Two 9.3 kg battery packs slide side by side into a sheet-metal box under a drone's deck. Something has to stand between them, so that each runs in its own bay and meets its floating socket. The socket gives 1.5 mm sideways, and a pack must not use that up, so it gets only 1 mm of play on each side.

Measure x from the box's back wall toward the door, and z from its floor.

- Floor 2 mm thick, with a 2 mm inside bend at the back wall
- Deck underside at z = 131, deck 4 mm thick
- Slots of 20.6 x 4.3 mm in floor and deck, centred at x = 38 and 163
- A screw head, 9.5 mm wide and 2.8 high, hangs from the deck at x = 133
- Packs fill x = 0 to 194; the door closes at 205
- Their sides are flat from z = 10 to 117, and the end that goes in first has 3 mm chamfers all round

A sideways jolt of 1 g presses with 91 N. The packs are changed many times a day. Damp is possible. We build 120 a year.

Packs rub along this wall at every change, so I want a material that slides well and doesn't scratch their cases. Acetal does both and takes no harm from damp. It is cut from 4 mm sheet, which fits the 4.3 mm slots if the order limits it to 4.2 mm; stock sheet can be half a millimetre thicker than its name.

Four 20 mm tabs stand in the slots and reach right through floor and deck. No screws are needed: the deck traps the part when the box goes up. The body stops 0.3 mm under the deck, so it can't hold the box off.

It runs from x = 4, clear of the bend, to x = 194, level with the packs' front. The corners there have a 10 mm radius, to spare hands. What keeps a pack from catching on the wall's front edge is its own 3 mm chamfer. A notch 14 mm wide and 4.7 deep passes the screw head.

The wall has no windows. A pack that pressed at half its height would bring 91 x 131/4 = 3.0 N m. Even if only 100 mm of the wall's 190 took that, it would see 11 MPa, well within acetal's strength.

Stiffness is the weak spot. A pack's flat side bridges the bow in the wall and presses about 12 mm from floor and deck, with 46 N at each. What counts is the 107 mm between these loads and a third of the 12 beyond each, 115 in all. With 2,800 MPa for acetal and 4³/12 = 5.33 mm⁴ for each mm of width, the wall gives 46 x 12² x 115/100/(2 x 2,800 x 5.33) = 0.26 mm there, even if the tabs bring only 100 mm of the full 190 to bear. Add 1 mm of play and 0.15 in the slots, and the pack moves 1.41 mm, within the socket's 1.5.

Two windows of 62 x 70 mm would save 48 of its 141 g, but leave it only 66 mm wide over 70 of those 115. It would then give 46 x 12² x (70/66 + 45/190)/(2 x 2,800 x 5.33) = 0.29 mm, if its edges were held all along. But only the tabs hold it, in line with the windows. The 23 x 12 = 276 N mm at each tab would have to go round a window, half to each side, and twist the 30 mm strip there over some 31 mm. With 1,040 MPa in shear and 590 mm⁴ in twist, that adds 138 x 31 x 12/(1,040 x 590) = 0.08 mm. With the same play, the pack would move 1.52 mm, more than the socket allows.

The model, in build123d:

```python
"""Battery divider."""

import math
from functools import cache
from build123d import *

def sin(degrees):
    return math.sin(math.radians(degrees))


def tan(degrees):
    return math.tan(math.radians(degrees))


def four(x, y):
    return [(x, y), (-x, y), (-x, -y), (x, -y)]


LUG_AT = 205
DECK_TOP = -70
DECK_T = 4
DECK_UNDER = DECK_TOP - DECK_T
BOX_T = 2
BOX_FROM = 70
BOX_UNDER = -207
DIVIDER_T, DIVIDER_TABS, DIVIDER_TAB_W, DIVIDER_PLAY = 4, (110, 235), 20, 0.3
PACK_TO = 266


def outline(corners):
    """A face through corners (x, y) or (x, y, radius)."""
    points, edges, ends = [Vector(*c[:2]) for c in corners], [], []
    for k, (p, corner) in enumerate(zip(points, corners)):
        radius = corner[2] if len(corner) > 2 else 0
        a, b = (points[k - 1] - p).normalized(), (points[(k + 1) % len(points)] - p).normalized()
        half = a.get_angle(b) / 2
        back = radius / tan(half)
        ends.append((p + a * back, p + (a + b).normalized() * (radius / sin(half) - radius), p + b * back))
    for k, (start, middle, end) in enumerate(ends):
        if (start - ends[k - 1][2]).length > 1e-6:
            edges.append(Edge.make_line(ends[k - 1][2], start))
        if (end - start).length > 1e-6:
            edges.append(Edge.make_three_point_arc(start, middle, end))
    return Face(Wire(edges))


def oblong(length, width, radius, at=(0, 0)):
    return outline([(at[0] + x, at[1] + y, radius) for x, y in four(length / 2, width / 2)])


@cache
def make_battery_divider():
    """Flat: its x is the brief's x + 72, and its y is the brief's z - 205. The notch passes the screw head under the deck."""
    start, floor, top = BOX_FROM + 3 * BOX_T, BOX_UNDER + BOX_T, DECK_UNDER - DIVIDER_PLAY
    with BuildPart() as divider:
        with BuildSketch():
            add(outline([(start, floor, 2), (PACK_TO, floor, 10), (PACK_TO, top, 10), (start, top, 2)]))  # windows would make it too soft
            for x in DIVIDER_TABS:
                add(oblong(DIVIDER_TAB_W, DECK_TOP - BOX_UNDER, 1, (x, (DECK_TOP + BOX_UNDER) / 2)))
            add(oblong(14, 10, 2, (LUG_AT, DECK_UNDER)), mode=Mode.SUBTRACT)
        extrude(amount=DIVIDER_T)
    return divider.part


result = make_battery_divider()
```
